A vacuum gripper lifts cartons with a foam pad full of open cells. This part carries the pad and closes the vacuum chamber above it.

- Pad: 420 x 350, glued on below; 110 cells of Ø27 in 11 x 10, 33 mm apart, centred.
- Chamber: same outline, M3 threads at y ±165 (x ±16.5, ±82.5, ±148.5), x ±200 (y 0, ±66, ±132) and x ±115.5 (y 0, ±66). Posts support the middle at x 0 and ±115.5, y 0 and ±66. A 1 mm rubber gasket lies between the chamber's rim and this part; the posts reach 0.8 mm below the rim.
- The smallest carton covers 54 cells. The other 56 stay open, yet the chamber must keep 0.36 bar of vacuum from an ejector of 700 l/min.
- The pad and this part come off together for cleaning, with the screws reached through the foam; no head may stand out.
- It hangs at the arm's tip, so grams count. 300 a year.

Open cells decide this part. If each had a wide hole, 56 of them would empty the chamber's vacuum at once. So every cell breathes through a single 0.5 mm hole. Together the open ones have 11 mm², and at 0.36 bar they leak about 110 l/min, well within what the ejector moves.

The plate is 3 mm of 6061-T6, laser cut to 420 × 350 with 5 mm corners. The restrictors are drilled on the mill: their size sets the leak, and a laser would not hold so small a bore through 3 mm.

The thickness also suits the screws. An M3 countersink, sunk a little below the face, is about 2 mm deep and leaves 0.9 mm under it. There are 28 such holes, 22 round the edge and six at the posts, all clear of the cells. The posts carry the plate against the outside air, so it needs no ribs.

The part in CadQuery (millimetres):

```python
"""Cell plate."""

import cadquery as cq

GRIP_L = 420
GRIP_W = 350
CELL_PLATE_T = 3
CELL_PITCH = 33
CELL_COUNT = (11, 10)
RESTRICTOR_D = 0.5
PLATE_SCREW_IN = 10
CHAMBER_PILLARS = [(x * CELL_PITCH, y * CELL_PITCH) for x in (-3.5, 0, 3.5) for y in (-2, 0, 2)]  # they bear the cell plate and set the gasket's squeeze
PILLAR_SCREWS = [(x, y) for x, y in CHAMBER_PILLARS if x]
METRIC = {3: (0.5, 2.5, 3.4, 5.5, 2.5), 4: (0.7, 3.3, 4.5, 7, 3), 5: (0.8, 4.2, 5.5, 8.5, 4), 6: (1, 5, 6.6, 10, 5), 8: (1.25, 6.8, 9, 13, 6),
          12: (1.75, 10.2, 13.5, 18, 10), 16: (2, 14, 17.5, 24, 14), 20: (2.5, 17.5, 22, 30, 17)}
SUNK = 0.4  # a countersunk head lies this far under the face


def plate_screws(inset=PLATE_SCREW_IN):
    x, y = GRIP_L / 2 - inset, GRIP_W / 2 - inset
    return [(k * CELL_PITCH, s * y) for k in (-4.5, -2.5, -0.5, 0.5, 2.5, 4.5) for s in (-1, 1)] + [(s * x, k * CELL_PITCH) for k in (-4, -2, 0, 2, 4) for s in (-1, 1)]


result = (
    cq.Workplane("XY")
    .box(GRIP_L, GRIP_W, CELL_PLATE_T, centered=(True, True, False))
    .edges("|Z")
    .fillet(5)
    .faces("<Z")
    .workplane()
    .rarray(CELL_PITCH, CELL_PITCH, *CELL_COUNT)
    .hole(RESTRICTOR_D)
    .faces("<Z")
    .workplane()
    .pushPoints(plate_screws() + PILLAR_SCREWS)
    .cskHole(METRIC[3][2], 2.24 * 3 + 2 * SUNK, 90)
)
```
